- Where a belt's stretch panel butts its front wing, the seam needs a cover on the outside that also carries two lace guides.
- Datum: the seam line for width, the belt's lower edge at mid-back for height. The seam runs from height 74 to 194.
- The guides sit at heights 108 and 164. Each has a sewing flange 39 mm high, reaching 5 mm to one side of the seam and 8.5 mm to the other.
- Two lace runs of 30 N pull on each guide, so 60 N a guide, toward the rear.
- The panel behind the seam must keep most of its 109 mm free to stretch.
- Binding covers the belt's edges by 7.5 mm.
- Sweat, rubbing and hand washing; 5,000 a year.

This strip spreads the guides' pull over both sides of the seam, so that the butted edges don't carry it alone. It is coated polyester twill, 0.5 mm thick. Twill hardly stretches under 60 N a guide, and the coating keeps the cut edges from fraying, so they need no hem.

It is 30 mm wide and laps each panel by 15 mm. The wider side of a guide's flange reaches 8.5 mm, which leaves 6.5 mm of cloth beyond it. A wider strip would take stretch from the panel behind.

The strip runs the full height of the seam, and its ends follow the belt's edges, so the binding catches them. Those shaped ends call for a die; straight tape cut to length would not match them.

CAD program (build123d, mm):

```python
"""Guide strip right, as worn.

The origin is at mid-back, on the lower edge of the belt's outer face: x points to the wearer's right, y up and z out.
The seam, from which the strip's width is measured, lies 293 round the hips from there."""

import math
from collections import namedtuple
from functools import cache
from itertools import pairwise
from build123d import *

TAPE = 0.5
EYE_SLOPE = 30  # at which a loop closes behind its bar
LOCK_SLOPE = 45
LOCK_WEDGE = 35
BELT_Z, BELT_Y, BELT_LEAN = 436, -121, 5  # its lower edge at the back; it narrows upward
PLAN_H = 40  # the height at which the plan holds
BELT_PLAN = ((48, 24, 55), (52, 24, 55), (9, 16, 40), (35, 26, 42), (24, 25, 70), (36, 65, 85))  # flat, turn, radius
BELT_TOP = ((0, 220), (45, 218), (98, 207), (151, 195), (232, 190), (293, 194), (370, 214), (455, 230))
BELT_BOTTOM = ((0, 0), (45, -2), (98, -8), (151, 0), (190, 14), (232, 38), (293, 74), (378, 102), (455, 80))
OVERLAP, WING_END_R = 60, 55  # each wing past the middle
GUIDE_S, GUIDE_STRIP_W = 293, 30  # the seam's place round the hips, and the strip's width, half on each side of it


def sin(angle):
    return math.sin(math.radians(angle))


def cos(angle):
    return math.cos(math.radians(angle))


def tan(angle):
    return math.tan(math.radians(angle))


def frame(origin, ahead, out):
    """A place with its y ahead and its z out."""
    return Plane(origin, x_dir=Vector(ahead).cross(Vector(out)), z_dir=out).location


def facet(point, yaw, lean):
    """A place on the wearer that faces yaw from straight back toward his right, and leans in at the top."""
    return Pos(point) * Rot(0, 0, yaw) * Rot(90 - lean, 0, 0)


def left(place):
    """The same place on the wearer's other side."""
    p = Plane(place)
    return frame(*((-v.X, v.Y, v.Z) for v in (p.origin, p.y_dir, p.z_dir)))


def within(place, point):
    return (place.inverse() * Pos(point)).position


Bend = namedtuple("Bend", "line angle radius before")
Cutting = namedtuple("Cutting", "pattern drape low thick mirrored")


class Drape:
    """How a flat pattern lies when it is worn: flat panels joined by round bends, walked out arm by arm from its home."""

    def __init__(self, home, heading=0):
        self.home, self.arms, self.ends = home, [], []
        self.arm(heading)

    def arm(self, heading):
        self.lie = Location()
        self.arms.append([])
        self.ends.append(Rot(0, 0, heading))
        return self

    @property
    def here(self):
        return self.home * self.lie * self.ends[-1]

    def on(self, length):
        self.ends[-1] *= Pos(0, length)
        return self

    @staticmethod
    def rolled(bend, arc):
        """The lie of the cloth so far into a bend."""
        up = math.copysign(bend.radius, bend.angle)
        return bend.before * bend.line * Pos(0, 0, up) * Rot(math.degrees(arc / up), 0, 0) * Pos(0, -arc, -up) * bend.line.inverse()

    @staticmethod
    def arc(bend):
        return bend.radius * math.radians(abs(bend.angle))

    def fold(self, angle, radius, skew=0):
        """Bends here, outward if the angle is positive."""
        bend = Bend(self.ends[-1] * Rot(0, 0, skew), angle, radius, self.lie)
        self.arms[-1].append(bend)
        self.lie = self.rolled(bend, self.arc(bend))
        return self.on(self.arc(bend) / cos(skew))

    def loop(self, way, radius, gap, skew=0, slope=EYE_SLOPE, ease=2.5):
        """Goes round a bar and comes back to lie gap from itself."""
        drop = radius * (1 + cos(slope)) - ease * (1 - cos(slope)) - gap
        return self.fold(way * (180 + slope), radius, skew).on(drop / sin(slope) / cos(skew)).fold(-way * slope, ease, skew)

    def locked(self, way):
        """From under the heel of a ladder lock's lip: up to the bar, round it, and down to turn in between the lip and the loaded run."""
        self.fold(LOCK_SLOPE, way.run).on(way.rise).fold(180 + LOCK_WEDGE, way.eye)
        return self.on(way.fall).fold(-LOCK_SLOPE - LOCK_WEDGE, way.tail)

    def onto(self, place, radius, level=0):
        """Runs on until it can bend into the plane of that place; or, as a layer at that level, along cloth that does so."""
        plane = Plane(self.here.inverse() * place * Pos(0, 0, level))
        out = plane.z_dir * math.copysign(1, plane.z_dir.Z)
        skew = math.degrees(math.atan(-out.X / out.Y))
        angle = math.degrees(math.atan2(-out.Y / cos(skew), out.Z))
        radius -= level * math.copysign(1, angle)
        return self.on(plane.origin.dot(out) / out.Y - radius * tan(abs(angle) / 2) / cos(skew)).fold(angle, radius, skew)

    def up_to(self, place):
        """Runs on to the x axis of that place."""
        here = Plane(place.inverse() * self.here)
        return self.on(-here.origin.Y / here.y_dir.Y)

    def flat(self, place):
        """Where a place on the present panel lies in the pattern."""
        return (self.home * self.lie).inverse() * place

    def seat(self, spot):
        """Where a place in the pattern lies when worn."""
        lie = Location()
        for arm in self.arms:
            for bend in arm:
                past = within(bend.line, spot.position).Y
                if past <= 0:
                    break
                lie = self.rolled(bend, min(past, self.arc(bend)))
        return self.home * lie * spot

    def panels(self, pattern):
        """The pattern in parts: (faces, lie) where it is flat, and (faces, bend, from, to) where it is bent."""
        def parted(faces, bend, past):
            knife = Plane(bend.line * Pos(0, past) * Rot(-90, 0, 0))
            halves = [half for face in faces for half in face.split(knife, Keep.BOTH) if half]
            halves = [f for half in halves for f in (half if isinstance(half, list) else half.faces())]
            return ([f for f in halves if (knife.to_local_coords(f.center()).Z > 0) == beyond] for beyond in (False, True))

        base, flats, rounds = pattern.faces(), [], []
        for arm in filter(None, self.arms):
            base, rest = parted(base, arm[0], 0)
            for bend, following in zip(arm, [*arm[1:], None]):
                steps = math.ceil(abs(bend.angle) / 110)
                for start, end in pairwise(self.arc(bend) * k / steps for k in range(steps + 1)):
                    zone, rest = parted(rest, bend, end)
                    rounds.append((zone, bend, start, end))
                zone, rest = parted(rest, following, 0) if following else (rest, [])
                flats.append((zone, self.rolled(bend, self.arc(bend))))
        return [(base, Location()), *flats], rounds


def curled(face, bend, start, end, low, thick):
    """A part of a pattern that lies in a bend: a tube's wall, cut square to its surface."""
    up, middle = math.copysign(bend.radius, bend.angle), (start + end) / 2
    inner, outer = sorted(abs(up - level) for level in (low, low + thick))
    face = face.moved(bend.line.inverse())

    def seen_from_axis(wire, depth):
        edges = []
        for edge in wire.order_edges():
            run = edge @ 1 - edge @ 0
            steps = 1 if edge.geom_type == GeomType.LINE and min(abs(run.X), abs(run.Y)) < 1e-6 else 12
            flat = [edge @ (k / steps) for k in range(steps + 1)]
            points = [(p.X, depth * math.tan((p.Y - middle) / bend.radius), -math.copysign(depth, up)) for p in flat]
            edges.append(Edge.make_line(*points) if steps == 1 else Edge.make_spline(points, parameters=list(range(steps + 1))))
        return Wire(edges)

    box = face.bounding_box()
    end_plane = Plane((box.min.X - 1, 0, 0), x_dir=(0, 0, up), z_dir=(1, 0, 0))
    wall = Solid.make_cylinder(outer, box.size.X + 2, end_plane) - Solid.make_cylinder(inner, box.size.X + 2, end_plane)
    outline, *holes = [Solid.make_loft([seen_from_axis(wire, depth) for depth in (inner / 2, outer * 1.1)], True)
                       for wire in (face.outer_wire(), *face.inner_wires())]
    part = (wall & outline).cut(*holes) if holes else wall & outline
    return [s.moved(bend.before * bend.line * Pos(0, 0, up) * Rot(math.degrees(middle / up), 0, 0)) for s in part.solids()]


def cloth_parts(pattern, drape, low, thick):
    flats, rounds = drape.panels(pattern)
    return ([Solid.extrude(face.moved(lie * Pos(0, 0, low)), Plane(lie).z_dir * thick) for faces, lie in flats for face in faces]
            + [solid for faces, *bend in rounds for face in faces for solid in curled(face, *bend, low, thick)])


def draped(pattern, drape, low, thick):
    """The pattern cut from cloth so thick, and laid along the drape with its underside at level low."""
    with BuildPart() as cloth:
        add(cloth_parts(pattern, drape, low, thick))
    cloth.part.cutting = Cutting(pattern, drape, low, thick, False)
    return cloth.part


def walked(plan, start):
    """The middle of each flat of a plan that starts at the back and goes round the right side to the front: x, y, yaw, girth."""
    x, y, yaw, girth, middles = 0, start, 0, 0, []
    for flat, turn, radius in plan:
        half = flat / 2 * bool(middles)
        middles.append((x + half * cos(yaw), y + half * sin(yaw), yaw, girth + half))
        x += flat * cos(yaw) + radius * (sin(yaw + turn) - sin(yaw))
        y += flat * sin(yaw) + radius * (cos(yaw) - cos(yaw + turn))
        yaw, girth = yaw + turn, girth + flat + radius * math.radians(turn)
    return [*middles, (0, y, yaw, girth + x)]


BACK = facet((0, BELT_Y, BELT_Z), 0, BELT_LEAN)
_, PLAN_Y, PLAN_Z = (BACK * Pos(0, PLAN_H)).position
BELT_FLATS = walked(BELT_PLAN, PLAN_Y)
FACETS = [facet((x, y, PLAN_Z), yaw, BELT_LEAN) * Pos(0, -PLAN_H) for x, y, yaw, _ in BELT_FLATS]
HALF_GIRTH = BELT_FLATS[-1][3]


def sided(place, side):
    return place if side > 0 else left(place)


def round_hips(drape, side, levels):
    """Leads an arm round the belt's facets at these levels; gives the place of each in the pattern."""
    places = [Location()]
    for place, level, (_, _, radius) in zip(FACETS[1:], levels, BELT_PLAN):
        place = sided(place * Pos(0, 0, level), side)
        places.append(drape.onto(place, radius + level).flat(place))
    return places


BELT = Drape(BACK, -90)
BELT_PANELS = round_hips(BELT, 1, [0] * 6)


def girth(s, h, panels=BELT_PANELS, side=1):
    """The place in a pattern that lies s round the hips from the spine, at height h."""
    panel, flat = min(zip(panels, BELT_FLATS), key=lambda pair: abs(pair[1][3] - s))
    return panel * Pos(side * (s - flat[3]), h)


@cache
def belt_half():
    """The right half of the belt in the flat, from the spine to the round end of its wing."""
    top, bottom = ([girth(s, h).position for s, h in edge] for edge in (BELT_TOP, BELT_BOTTOM))
    end = [girth(HALF_GIRTH + OVERLAP, edge[-1][1]).position for edge in (BELT_TOP, BELT_BOTTOM)]
    level = Plane(BELT_PANELS[-1]).x_dir
    with BuildSketch() as half:
        with BuildLine():
            Spline(*top, tangents=((1, 0), level))
            Polyline(top[-1], *end, bottom[-1])
            Spline(*bottom, tangents=((1, 0), level))
            Line(top[0], bottom[0])
        make_face()
        fillet([half.vertices().sort_by_distance(corner)[0] for corner in end], WING_END_R)
    return half.sketch


def belt_part(start, end, side):
    """The belt's pattern between two girths."""
    with BuildSketch() as pattern:
        add(belt_half())
        add(girth_zone(start, end), mode=Mode.INTERSECT)
        if side < 0:
            mirror(about=Plane.YZ, mode=Mode.REPLACE)
    return pattern.sketch


def girth_zone(start, end):
    with BuildSketch() as zone:
        Polygon(*(girth(s, h).position for s, h in ((start, -50), (end, -50), (end, 300), (start, 300))), align=None)
    return zone.sketch


side = 1
s = GUIDE_S
width = GUIDE_STRIP_W
side = side
level = 0

result = draped(belt_part(s - width / 2, s + width / 2, side), BELT, level, TAPE)
```
